At the back of a tabletop robot's base, this panel carries the power inlet and the switch, and the adapter's plug is pushed in and pulled out of it by hand. It is trapped in a groove between two housing halves, 78.6 x 21.6 mm overall and 2.4 wide, behind a window of 72 x 16 mm on the same centre; it takes a snap-in rocker switch with a 19 x 12.7 mm body and a 21 x 15 mm flange, and a jack with an M8 thread, a 10 mm flange and a 13 mm nut. Rooms are dry, and we build 50 robots a year with one panel each.

The groove does the fastening, so the panel needs no screws. It is 78 x 21 x 2 mm, which leaves 0.3 mm round the edge and 0.2 on each face, and it overlaps the window by 3 mm at the ends and 2.5 above and below. A push on the plug therefore goes into the housing.

PETG, printed flat with the outer face on the bed, gives a smooth visible side without further work.

Switch and jack sit 20 mm either side of the middle. That leaves about 23 mm between the switch's body and the corners of the jack's nut, enough for a spanner. The switch's opening is 19.2 x 12.9, so the body drops in and its barbs catch behind the sheet. The jack's hole is 8.3. Both flanges stay inside the 16 mm window.

The model, in build123d:

```python
"""Rear panel."""

from build123d import *

REAR_PANEL = (78, 21, 2)
SWITCH_X = 20
SWITCH_BODY = (19, 12.7, 11)
JACK_X = -20
JACK_D = 8
CUT = Mode.SUBTRACT

with BuildPart() as panel:
    with BuildSketch():
        RectangleRounded(*REAR_PANEL[:2], 1)
        with Locations((SWITCH_X, 0)):
            Rectangle(SWITCH_BODY[0] + 0.2, SWITCH_BODY[1] + 0.2, mode=CUT)
        with Locations((JACK_X, 0)):
            Circle(JACK_D / 2 + 0.15, mode=CUT)
    extrude(amount=-REAR_PANEL[2])

result = panel.part
```
